Behind a servo motor's stator, this body carries the rear bearing and the resolver, and passes the winding's leads to a connection space. Stations count rearward from its front joint face. The tube there has a 104.5 mm register and M5 threads at (±31, ±49.6). A cover joins at 57 mm, with a 102 mm register 8 mm deep and M5 screws at (±49.6, ±31). A 3 mm dowel at (51.5, 23.5) clocks each joint: one stands 4 mm out of the tube, and the cover has a 3.2 mm hole for the other. Both neighbours are 114.3 mm across the flats.

The bearing, 20 × 47 × 14 mm, floats from 16 to 30 mm with a wave washer of 200 N behind it, 2.4 mm high when pressed. The resolver's 52.4 mm collar seats at 35 mm and is 8 mm deep; three cleats on M3 studs, on a 61 mm circle, clamp it from behind. Lead sockets with M14 and M8 threads stand at x = −37 and +37 mm and must come free without cutting leads. The power cable's earth lug is screwed to this body with an M4 screw at (−7, 37), behind the web. The radial load is 80 N, at up to 100 °C. 1,000 a year; outside, daily hosing.

I saw it from a solid 6063-T6 extrusion with the neighbours' outline, turn it from both sides and paint the outside. A thick web from 15 to 43 mm holds everything; the hollows before and behind it leave room for leads and plugs.

The bearing's bore is 47.01 mm. At 100 °C aluminium opens it about 0.04 mm more than the steel ring grows, so a groove in the middle takes a 1.5 mm O-ring that keeps the ring from creeping. The bore ends in a step at 32.4 mm, which backs the washer.

Each socket enters from the front, through a pocket, against a 4 mm wall. Its nut goes on from behind, so the housing comes off once the nuts are undone.

Spigots with O-ring grooves stand at both ends. All the M5 screws lie outside them. The screws into the tube have their heads sunk 9 mm, under the cover.

The model, in FreeCAD:

```python
"""Rear housing. Z runs rearward from the front joint face; sizes that end in _Z count from the motor's mounting face, 221 mm further forward."""

import math
import FreeCAD as App
import Part
from FreeCAD import Vector

LEAD = 0.5  # lead-in chamfer of seats and spigots
EDGE = 0.3  # broken edge
FLANGE_T = 13
SCREW_D = 5
SCREW_PITCH = 0.8
SCREW_HOLE = 5.5
SCREW_BORE = 9.5
THROAT_D = 38
SPIGOT_L, SPIGOT_PLAY = 7, 0.06
CORD_GROOVE_W = 2.7
CORD_GROOVE_DEPTH = 1.5
CORD_LAND = 2.3
DOWEL_AT, DOWEL_D, DOWEL_L, DOWEL_IN, DOWEL_HOLE = (51.5, 23.5), 3, 10, 6, 3.2  # clocks each joint
BODY, FLAT, RELIEF_R, CORNER_R = 114.3, 78, 8, 0.5
TUBE_L = 208
HOUSING_L = 57
HOUSING_Z = FLANGE_T + TUBE_L
FRONT_REGISTER = 102
REAR_REGISTER = 104.5
PORT_DEPTH, DOWEL_SEAT, DOWEL_ROOM = 16, DOWEL_IN + 1, DOWEL_L - DOWEL_IN + 1  # depths of blind holes
TIE_A, TIE_B = 31, 49.6  # screws of rear housing and cover
REAR_BEARING, REAR_BEARING_Z = (20, 47, 14), 237  # 6204, floating
SEAT_GRIP = 0.01
CREEP_GROOVE_D = 49.5
CREEP_GROOVE_W = 2
WAVE_H = 2.4
CREEP_Z = REAR_BEARING_Z + REAR_BEARING[2] / 2
WAVE_Z = REAR_BEARING_Z + REAR_BEARING[2]
RECESS_D, WEB_Z, FLOOR_Z, WELL_D = 94, 236, 264, 94
TIE_SINK = 9
RESOLVER_Z = 256
RESOLVER_D = 52.4
CLEAT_CIRCLE = 61
HOLLOW_D, HOLLOW = 68, 0.5  # the cleats bridge this, so they clamp a low collar as well as a high one
SMALL_D = 3
SMALL_PITCH = 0.5
SMALL_DEPTH = 8
POWER_AT, POWER_D, THERMAL_AT, THERMAL_D = (-37, 0), 14, (37, 0), 8  # sockets on the stator's leads, drawn into the web by their nuts
SOCKET_RIM = 3
SOCKET_PLAY, POCKET_PLAY, SOCKET_WALL = 0.3, 0.5, 4
EARTH_AT, EARTH_D, EARTH_PITCH, EARTH_DEPTH = (-7, 37), 4, 0.7, 7
COVER_REGISTER = FRONT_REGISTER


def polar(radius, angle):
    return radius * math.cos(math.radians(angle)), radius * math.sin(math.radians(angle))


HOUSING_SCREWS = [(i * TIE_A, j * TIE_B) for i, j in ((1, 1), (-1, 1), (-1, -1), (1, -1))]
COVER_SCREWS = [(y, x) for x, y in HOUSING_SCREWS]
CLEATS = [polar(CLEAT_CIRCLE / 2, 30 + 120 * i) for i in range(3)]
SOCKETS = [(POWER_AT, POWER_D), (THERMAL_AT, THERMAL_D)]


def round_step(d, start, end, at=((0, 0),)):
    """Cylinders along Z, one at each place."""
    way = Vector(0, 0, 1 if end > start else -1)
    return [Part.makeCylinder(d / 2, abs(end - start), Vector(x, y, start), way) for x, y in at]


def taper(d_start, d_end, start, end, at=((0, 0),)):
    way = Vector(0, 0, 1 if end > start else -1)
    return [Part.makeCone(d_start / 2, d_end / 2, abs(end - start), Vector(x, y, start), way) for x, y in at]


def blind_holes(at, face, way, d, depth, pitch=0):
    """Chamfered holes in the face at that height, going up (way 1) or down (-1). A tapped one is drilled three pitches deeper."""
    core, floor = d - pitch, depth + 3 * pitch
    tools = taper(d + 2 * EDGE, d, face, face + way * EDGE, at)
    tools += round_step(d, face, face + way * depth, at)
    if pitch:
        tools += round_step(core, face, face + way * floor, at)
    tools += taper(core, 0, face + way * floor, face + way * (floor + 0.18 * core), at)
    return tools


def spigot(register, face, way):
    """A spigot with its O-ring groove, standing on the face at that height."""
    d = register - SPIGOT_PLAY
    land, groove_end, lead, end = [face + way * z for z in (CORD_LAND, CORD_LAND + CORD_GROOVE_W, SPIGOT_L - LEAD, SPIGOT_L)]
    steps = round_step(d, face, land)
    steps += round_step(register - 2 * CORD_GROOVE_DEPTH, land, groove_end)
    steps += round_step(d, groove_end, lead)
    steps += taper(d, d - 2 * LEAD, lead, end)
    return steps


def body_section():
    """The extruded outline: a square with four corner reliefs that let a spanner reach the mounting bolts."""
    corners = []
    quarter = [(BODY / 2, FLAT / 2, CORNER_R), (FLAT / 2, FLAT / 2, RELIEF_R), (FLAT / 2, BODY / 2, CORNER_R)]
    for i in range(4):
        corners += [(Vector(x, y, 0), r) for x, y, r in quarter]
        quarter = [(-y, x, r) for x, y, r in quarter]
    arcs = []
    for i, (p, r) in enumerate(corners):
        before, after = corners[i - 1][0], corners[(i + 1) % len(corners)][0]
        start = p + (before - p).normalize() * r
        end = p + (after - p).normalize() * r
        centre = start + end - p
        middle = centre + (p - centre).normalize() * r
        arcs.append((start, middle, end))
    edges = []
    for i, (start, middle, end) in enumerate(arcs):
        edges.append(Part.Arc(start, middle, end).toShape())
        edges.append(Part.LineSegment(end, arcs[(i + 1) % len(arcs)][0]).toShape())
    return Part.Face(Part.Wire(edges))


web, floor, seat = WEB_Z - HOUSING_Z, FLOOR_Z - HOUSING_Z, RESOLVER_Z - HOUSING_Z
rim, bearing_d, creep = HOUSING_L + SPIGOT_L, REAR_BEARING[1] + SEAT_GRIP, CREEP_Z - HOUSING_Z

housing = body_section().extrude(Vector(0, 0, HOUSING_L))
housing = housing.makeChamfer(EDGE, [e for e in housing.Edges if e.BoundBox.ZMax < 0.01])
for step in spigot(REAR_REGISTER, 0, -1) + spigot(COVER_REGISTER, HOUSING_L, 1):
    housing = housing.fuse(step)
housing = housing.removeSplitter()

cuts = round_step(RECESS_D, -SPIGOT_L, web)
cuts += round_step(bearing_d, web, WAVE_Z + WAVE_H - HOUSING_Z)
cuts += round_step(CREEP_GROOVE_D, creep - CREEP_GROOVE_W / 2, creep + CREEP_GROOVE_W / 2)
cuts += round_step(THROAT_D, web, seat)
cuts += round_step(RESOLVER_D, seat, floor)
cuts += round_step(HOLLOW_D, floor - HOLLOW, floor)
cuts += round_step(WELL_D, floor, rim)
for d, start, way in ((WELL_D, rim, -1), (RECESS_D, -SPIGOT_L, 1), (bearing_d, web, 1), (RESOLVER_D, floor - HOLLOW, -1)):
    cuts += taper(d + 2 * LEAD, d, start, start + way * LEAD)
for at, d in SOCKETS:
    hole, pocket, wall = d + SOCKET_PLAY, d + SOCKET_RIM + POCKET_PLAY, floor - HOLLOW - SOCKET_WALL
    cuts += round_step(hole, web, floor, [at])
    cuts += round_step(pocket, web, wall, [at])
    cuts += round_step(pocket, floor - HOLLOW, floor, [at])
    cuts += taper(pocket + 2 * EDGE, pocket, web, web + EDGE, [at])
cuts += round_step(SCREW_HOLE, 0, HOUSING_L, HOUSING_SCREWS)
cuts += round_step(SCREW_BORE, HOUSING_L - TIE_SINK, HOUSING_L, HOUSING_SCREWS)
cuts += blind_holes(COVER_SCREWS, HOUSING_L, -1, SCREW_D, PORT_DEPTH, SCREW_PITCH)
cuts += blind_holes(CLEATS, floor - HOLLOW, -1, SMALL_D, SMALL_DEPTH, SMALL_PITCH)
cuts += blind_holes([EARTH_AT], floor, -1, EARTH_D, EARTH_DEPTH, EARTH_PITCH)
cuts += blind_holes([DOWEL_AT], 0, 1, DOWEL_HOLE, DOWEL_ROOM)
cuts += blind_holes([DOWEL_AT], HOUSING_L, -1, DOWEL_D, DOWEL_SEAT)
for tool in cuts:
    housing = housing.cut(tool)

result = housing.removeSplitter()
Part.show(result)
```
